We need 200 a year of the boom that carries the tilting tail rotor of a racing tricopter, in a 3 mm deep space under its top plate, which supports it as far back as y = 48 mm. From the flight controller's centre, +y toward the tail, M3 screws hold it at (0, 36.5) and (±23, 10), and the 36 mm square controller must stay uncovered; a hinge with a 21 x 23.6 mm foot is screwed on with M3 at (±7, 152), and a servo seat takes it between lips 15.4 mm apart at y = 103.5 and drops a 2.8 mm peg in at (0, 122). The rotor lifts with 7 N at y = 152, leans up to 40° to either side, and adds 0.4 N m of bending when it tilts fast.

Stiffness and bending at the plate's edge decide this part. There the moment is 7 N x 104 mm plus 0.4 N m, about 1.13 N m. A 15 x 3 mm section, which leaves 0.2 mm at each lip of the servo seat, has 22.5 mm³, so the stress is 50 MPa, against about 276 for 6061-T6. The beam bends about 1.1 mm under full thrust; a plastic laminate of the same section would bend some ten times as far.

The arm is flat, so it is laser-cut from 3 mm sheet, its holes drilled, and anodised black.

The root forks round the flight controller: the gap is 37.6 mm wide, 0.8 mm clear on each side, and its legs reach forward to the two outer screws. With the third screw behind them they make a wide triangle that holds the arm straight. At the rear the beam widens to a 29 mm paddle, which carries the whole hinge foot.

CAD program (CadQuery, mm):

```python
"""Tail arm."""

import cadquery as cq

ARM_T = 3
M3_CLEAR = 3.2


def both(x, y):
    return [(x, y), (-x, y)]


TAIL_POST = (0, 36.5)
REAR_HANGER = (23, 10)
BEAM_W = 15
TAIL_Y = 152
TAIL_HALF = [(0, 19, 0), (18.8, 19, 2), (18.8, 5.5, 2), (27, 5.5, 3), (26.3, 14, 8), (22, 30, 10), (11, 39, 10), (BEAM_W / 2, 48, 15),  # the root forks round the flight controller
             (BEAM_W / 2, 119, 6), (19, 133.5, 2), (14.5, 136, 1.2), (14.5, 162, 9), (7, 171, 6)]
CRADLE_PEG = (0, 122)
HINGE_SCREW_X = 7


def mirrored(half):
    return [c for c in half if c[0] or c[2]] + [(-x, y, r) for x, y, r in reversed(half) if x]


def plate(corners, thickness):
    """A flat plate through corners (x, y, radius)."""
    body = cq.Workplane("XY").polyline([c[:2] for c in corners]).close().extrude(thickness)
    for x, y, r in corners:
        if r:
            body = body.edges(cq.selectors.NearestToPointSelector((x, y, thickness / 2))).fillet(r)
    return body


TAIL_HOLES = [TAIL_POST, *both(*REAR_HANGER), CRADLE_PEG, *both(HINGE_SCREW_X, TAIL_Y)]

result = (
    plate(mirrored(TAIL_HALF), ARM_T)
    .faces(">Z")
    .workplane(origin=(0, 0, 0))
    .pushPoints(TAIL_HOLES)
    .hole(M3_CLEAR)
)
```
